Where a cross tube meets a leg of our spraying drone, two pieces close round both tubes from opposite sides. Design one piece that serves for both sides and for all eight joints.

Datum is the crossing of the tubes' axes, which lie in the joint plane. The leg runs through and is 16 mm across. The cross tube is also 16 mm; it starts 8.5 mm from the datum and has a 6 mm hole through both walls at 18 mm, square to the joint plane. It must not turn or pull out.

Four joints carry tank and battery. There a 4 mm pin, 22 mm long, crosses the leg 11.5 mm above the datum, parallel to the cross tube, and brings up to 230 N along the leg. The leg is straight to 19.1 mm below the datum, then bends.

Service: outdoors, with chemicals, washing and hard landings. 8,000 pieces a year.

8,000 equal pieces pay for an injection mould, and PA6-GF30 is stiff enough to clamp. The mould parts on the joint face, so everything is drawn square to it, with 2 degrees of draft on the outer walls.

Two half pipes with 3 mm walls stand on a flange that is 3.75 mm thick and 38 mm long along the leg. The face is set back 0.25 mm, so a pair keeps a 0.5 mm gap and squeezes the tubes.

To make both sides alike, each piece has two clearance holes and, mirrored to them, two bosses for its partner's tapping screws. One pair of screws sits on each side of the leg, so the grip is even.

A 5.8 mm peg, 2.5 mm long, stands in the cross tube's hole. There are two seats for the pin, one above and one below, because the partner is turned over. The pin bears on 3 mm of nylon at each end, over its width less the gap: 230 / (2 x 3 x 3.5) = 11 MPa.

CAD program (OpenSCAD, mm):

```openscad
// Leg tee half. Screws on both sides squeeze its run onto the leg. The halves are alike, so each has two seats for the leg's pin.
// The leg lies along x and the cross tube along +y; the joint plane is z = 0.

$fn = 96;
eps = 0.01;

TUBE_D = 30;
DOWEL_D = 4;
GEAR_D = 16;
TEE_WALL = 3;
TEE_RUN = 19;
TEE_BRANCH = 26;
TEE_BOLT = 14.5;
SPLIT_GAP = 0.25;
TEE_FLANGE = 4;
DRAFT = 2;
TEE_BOSS = [2.5, 6.6, 10];  // pilot, diameter, height
PEG_D = 5.8;
PEG_L = 2.5;
PEG_BRANCH = 18;
TEE_EAR = [11, 19];
EAR_BOLT = [6, -TEE_BOLT];
// where tank and battery hang, the tee is carried by a pin that crosses the leg in its neutral plane
LEG_PIN_UP = 11.5;
LEG_PIN_L = 22;
LEG_PIN_PLAY = 0.2;

SCREW_D = 3.2;
CORNER_R = 1.5;
ALONG_X = [0, 90, 0];
ALONG_Y = [-90, 0, 0];

TEE_EDGE = GEAR_D / 2 + TEE_WALL + 1;
LEG_TEE_BOLTS = [[TEE_BOLT, TEE_BOLT], EAR_BOLT];


// The tee's outline with rounded corners, drawn in by inset.
module plan(inset = 0) {
    side = [[TEE_EAR[0], -TEE_EAR[1]], [TEE_RUN, -TEE_EDGE], [TEE_RUN, TEE_RUN], [TEE_EDGE, TEE_BRANCH]];
    offset(r = CORNER_R - inset)
        offset(delta = -CORNER_R)
            polygon([each side, for (i = [len(side) - 1 : -1 : 0]) [-side[i][0], side[i][1]]]);
}

// A drilled hole's room, from a point along a direction.
module bore(at, along, d, depth) {
    translate(at) rotate(along) cylinder(h = depth, d = d);
}

// Run and branch, both of diameter d.
module pipes(d) {
    bore([-TEE_RUN - 1, 0, 0], ALONG_X, d, 2 * TEE_RUN + 2);
    bore([0, 2, 0], ALONG_Y, d, TEE_BRANCH);
}

// The room inside the outline, with draft all round.
module drafted() {
    hull() {
        translate([0, 0, SPLIT_GAP]) linear_extrude(eps) plan();
        translate([0, 0, SPLIT_GAP + TUBE_D]) linear_extrude(eps) plan(TUBE_D * tan(DRAFT));
    }
}

module boss() {
    d = TEE_BOSS[1];
    high = TEE_BOSS[2];
    translate([0, 0, TEE_FLANGE - eps])
        cylinder(h = high - TEE_FLANGE + eps, r1 = d / 2 + 0.2, r2 = d / 2);
}

module pilot_hole() {
    pilot = TEE_BOSS[0];
    high = TEE_BOSS[2];
    cylinder(h = high + eps, r1 = pilot / 2 + high / 200, r2 = pilot / 2 - high / 200);
}

// A peg stands in a hole of the landing tube.
module peg() {
    translate([0, PEG_BRANCH, GEAR_D / 2 - PEG_L])
        hull() {
            cylinder(h = 0.3, r1 = PEG_D / 2 - 0.3, r2 = PEG_D / 2);
            translate([0, 0, 0.3]) cylinder(h = PEG_L + 0.2, d = PEG_D);
        }
}

// Half of a split pipe fitting: half pipes on a flange.
// Each half passes its own screws and has bosses for the other's.
module tee_half() {
    difference() {
        union() {
            intersection() {
                drafted();
                union() {
                    linear_extrude(TEE_FLANGE) square(2 * TUBE_D, center = true);
                    pipes(GEAR_D + 2 * TEE_WALL);
                }
            }
            for (at = LEG_TEE_BOLTS) translate([-at[0], at[1], 0]) boss();
        }
        for (at = LEG_TEE_BOLTS) {
            translate([-at[0], at[1], 0]) pilot_hole();
            translate(at) cylinder(h = TUBE_D, d = SCREW_D);
        }
        pipes(GEAR_D);
    }
    peg();
}

difference() {
    tee_half();
    // seats for the leg's pin
    for (side = [-1, 1])
        bore([side * LEG_PIN_UP, -LEG_PIN_L / 2 - LEG_PIN_PLAY, 0], ALONG_Y,
             DOWEL_D + LEG_PIN_PLAY, LEG_PIN_L + 2 * LEG_PIN_PLAY);
}
```
